An air valve's two outlets pass from its body into a screwed-on port block. One carries up to 7 bar while the other exhausts, and they change over up to 4 times a second. The gasket seals each outlet from the other and from outside.

Datum: midway between the outlets on the joint face, x through both.

- Port block: a groove 1.5 mm wide and 0.8 mm deep. Its centre line is a 14.6 mm square with 4.5 mm corner radii round each outlet, at x = ±10, and a straight run along x between the squares.
- Body: a flat face. Its openings reach 6.4 mm either side of the x axis and lie between 4.7 and 14.5 mm from the datum along x. Their corners have a radius of 1.9 mm.
- The block is screwed down until the two metal faces meet.
- Unlubricated air, −10 to 50 °C, indoors.
- Yearly number: 200,000.

Each outlet needs its own closed loop, because the pressures on the two sides keep swapping. Both loops are moulded in NBR as one piece. The 4.4 mm bar between them seals nothing, but it means one part to place and no loop to forget.

The cord is 1 × 1 mm with 0.4 mm corner radii. It stands 0.2 mm out of the groove, a squeeze of 20% when the faces meet. A cord as wide as the groove would have a section of about 1.36 mm² in a space of 1.2 mm² and would hold the metal faces apart. This one has 0.86 mm².

The loop's inner edge lies 6.8 mm from the x axis, 0.4 mm outside the body's openings on those sides. At the openings' rounded corners nearest the datum 0.3 mm is left, so the cord presses on metal all the way round. The mould parts at the cord's mid-height, clear of both sealing crowns.

The model, in build123d:

```python
"""Port gasket. z = 0 is the crown that meets the body, 0.2 mm out of the joint face until the block is screwed down; +z points into the groove."""

from build123d import *

GASKET_CORD = 1
GASKET_R = 0.4
GASKET_D = 14.6
LOOP_CORNER = 4.5
OUTLET_X = 10


def port_seal_line(width):
    """A loop round each outlet, and a bar between them."""
    with BuildSketch() as line:
        Rectangle(2 * OUTLET_X, width)
        with Locations((-OUTLET_X, 0), (OUTLET_X, 0)):
            RectangleRounded(GASKET_D + width, GASKET_D + width, LOOP_CORNER + width / 2)
            RectangleRounded(GASKET_D - width, GASKET_D - width, LOOP_CORNER - width / 2, mode=Mode.SUBTRACT)
    return line.sketch


with BuildPart() as gasket:
    extrude(port_seal_line(GASKET_CORD), GASKET_CORD)
    fillet(gasket.edges().filter_by(Plane.XY), GASKET_R)

result = gasket.part
```
